This body slides up and down a robot's mast and carries a wheeled leg on two rails. Distances are from the mast's axis, heights down from the top of the 10 mm lid that covers it.

- Guide wheels: M5 axles 76.35 mm to each side, 52 and 153 mm down. Their spacers end 41.5 mm behind the axis. One side has eccentric spacers, 7.12 mm boss, 0.79 mm throw.
- Lid: six 3.5 mm wood screws, at 22/70, 52/49 and 76/71 mm (sideways/back), both sides.
- Leg rails: 20 mm square V-slot, centres 67 mm to each side, tops 77 mm down, starting 46 mm back.
- Rack: two wood screws 13 mm to the robot's right, 71 and 112 mm down, 19 mm deep.
- The leg stops against the back face, 80 mm from the axis.

Fixed blocks on the mast reach 59 mm back and 29 mm sideways. Side panels start at 93 mm. Load: 88 N up at the leg's wheels, 262 mm back. One a year.

The fixed blocks pass through the middle of this body, so it becomes a U. A channel 80 mm wide reaches 60 mm back and clears the blocks by 1 mm there. The web behind it is 20 mm thick, enough for the rack's screws. The whole is 176 mm wide, inside the panels, and 158 mm high, so that both axle rows lie in it.

It is one piece, printed in PLA on its back face, with the channel opening upward. The rail pockets open onto the bed, so their 20 mm ceilings are bridged.

The rails stand in pockets 20.2 mm square and 34 mm deep. Each carries 44 N at 199 mm from the pocket's middle, which is 8.8 N m. A rail bears only on the lands beside its slots, 2 × 4.6 = 9.2 mm wide. The peak pressure is 6 × 8,800 / (9.2 × 34²) + 44 / (9.2 × 34) = 5.1 MPa, low for PLA. An M5 screw through the 11 mm outer wall draws each rail against that wall.

The eccentric side has 7.4 mm holes right through, so that the bolt can move with its spacer. The other side has 5.2 mm holes.

The model, in build123d:

```python
"""Rear carriage. The origin is on the mast's axis, at the top of the lid; +X is to the robot's left, +Y to its back and +Z up.

The places of the rails' and the rack's screws are written from the top of the rails, with +X to the robot's right and +Y forward, and are then turned half round.
"""

from functools import cache
from build123d import *

UP = (0, 0, 1)
RIGHT = (1, 0, 0)
FORE = (0, 1, 0)
AFT = (0, -1, 0)
SIDES = (1, -1)  # +X, then -X
FLIP = Rot(180, 0, 0)
CUT = Mode.SUBTRACT
CELL = 20
SLOT_MOUTH = 9.2
VEE_D = 24
VEE_HUB = 11
VEE_FLAT = 6
SPACER_L = 6
VEE_PRELOAD, VEE_HOLE = 0.05, 5.2
ECCENTRIC_THROW = 0.79
ECCENTRIC_SEAT = 7.4
VEE_OFF = VEE_D / 2 - (SLOT_MOUTH - VEE_FLAT) / 2 - VEE_PRELOAD  # from a wheel's axle to the face that it runs on
M5_CLEAR = 5.5
WOOD_L = 25
WOOD_PILOT = 2.7
FIT, LEAD_IN = 0.2, 0.6  # play of a piece that is pushed into a print, and the chamfer that leads it in
RAIL_DROP = 77
MAST_IN = 46
MAST_OUT = MAST_IN + CELL
SLOT_FAR = 3 * CELL / 2
CARRIAGE_X, CARRIAGE_IN, CARRIAGE_OUT, CARRIAGE_H, LID_T = 88, SLOT_FAR + VEE_HUB / 2 + SPACER_L, 80, 168, 10
CHANNEL_X, CHANNEL_Y, GUIDE_ROWS = 40, 60, (-52, -153)
LID_HOLES = [(s * x, y) for s in SIDES for x, y in ((52, 49), (76, 71), (22, 70))]
RAIL_X, RAIL_L, RAIL_START, RAIL_SCREW_Y, RAIL_SPARE_Y, RAIL_SPARE_D = 67, 280, -46, -51, -72, 3
RAIL_END = RAIL_START - RAIL_L
CHEEK_SCREW = 16
CHEEK_SPARE = 5
RACK_FOOT_T = 6
RACK_FOOT_HOLES = [(13, 6), (13, -35)]


def spot(x, y, z, out=UP, along=None):
    """A place whose z axis points out of the face that it lies on."""
    return Location(Plane((x, y, z), along or (RIGHT if out[0] == 0 else FORE), out))


def slab(x0, x1, y0, y1, z0, z1, mode=Mode.ADD):
    with Locations(((x0 + x1) / 2, (y0 + y1) / 2, (z0 + z1) / 2)):
        Box(abs(x1 - x0), abs(y1 - y0), abs(z1 - z0), mode=mode)


def drill(places, d, depth):
    with Locations(*places):
        Cylinder(d / 2, depth, align=(Align.CENTER, Align.CENTER, Align.MAX), mode=CUT)


def eccentric_seats(places, depth):
    """Holes for eccentric spacers, which stand half way through their throw. They go right through, so that the bolt moves with its spacer."""
    drill([p * Pos(0, ECCENTRIC_THROW, 0) for p in places], ECCENTRIC_SEAT, depth)


def pocket(outline, depth):
    """A pocket with a lead-in; its outline is sketched at the lead-in's foot."""
    extrude(outline, LEAD_IN - depth, mode=CUT)
    extrude(outline, LEAD_IN, taper=-45, mode=CUT)


def square_pocket(place, w, h, depth):
    with BuildSketch(Plane(place).offset(-LEAD_IN)) as outline:
        Rectangle(w + FIT, h + FIT)
    pocket(outline.sketch, depth)


def pilot(places, length=WOOD_L, d=WOOD_PILOT):
    """Pilot holes for screws whose heads lie at these places."""
    drill(places, d, length + 1)


def lifted(places, by):
    return [p * Pos(0, 0, by) for p in places]


def within(frames, places):
    return [f * p for f in frames for p in places]


GUIDES = [spot(s * (MAST_OUT + VEE_OFF), SLOT_FAR, z, FORE) for z in GUIDE_ROWS for s in SIDES]
LID_SCREWS = [spot(x, y, 0) for x, y in LID_HOLES]
GUIDE_ECCENTRICS = [p * FLIP for p in lifted(GUIDES[1::2], CARRIAGE_IN - SLOT_FAR)]
RAIL_SLOTS = {y: [spot(s * (RAIL_X + CELL / 2), y, -CELL / 2, (s, 0, 0)) for s in SIDES]
              for y in (RAIL_SCREW_Y, RAIL_SPARE_Y, RAIL_END + CHEEK_SCREW, RAIL_END + CHEEK_SPARE)}
RACK_FOOT_SCREWS = [spot(x, -CARRIAGE_OUT - RACK_FOOT_T, z, AFT) for x, z in RACK_FOOT_HOLES]


def carriage_body():
    slab(-CARRIAGE_X, CARRIAGE_X, CARRIAGE_IN, CARRIAGE_OUT, -CARRIAGE_H, -LID_T)
    with BuildSketch(Plane.XY.offset(-CARRIAGE_H)) as channel:  # passes the mast's fixed blocks
        RectangleRounded(2 * CHANNEL_X, 2 * CHANNEL_Y, 14)
    extrude(channel.sketch, CARRIAGE_H, mode=CUT)
    bolts = lifted(GUIDES, CARRIAGE_OUT - SLOT_FAR)
    drill(bolts, VEE_HOLE, CARRIAGE_OUT - CARRIAGE_IN)
    eccentric_seats(GUIDE_ECCENTRICS, CARRIAGE_OUT - CARRIAGE_IN)
    pilot(LID_SCREWS)


@cache
def make_rear_carriage():
    rails = Rot(0, 0, 180) * Pos(0, 0, -RAIL_DROP)
    with BuildPart() as part:
        carriage_body()
        for s in SIDES:
            square_pocket(spot(s * (RAIL_X - FIT / 2), CARRIAGE_OUT, -RAIL_DROP - CELL / 2, FORE), CELL, CELL, CARRIAGE_OUT + RAIL_START)
        wall = CARRIAGE_X - RAIL_X - CELL / 2
        for y, d in ((RAIL_SCREW_Y, M5_CLEAR), (RAIL_SPARE_Y, RAIL_SPARE_D)):
            drill(within([rails], lifted(RAIL_SLOTS[y], wall)), d, wall)
        pilot(within([rails], RACK_FOOT_SCREWS))
    return part.part


result = make_rear_carriage()
```
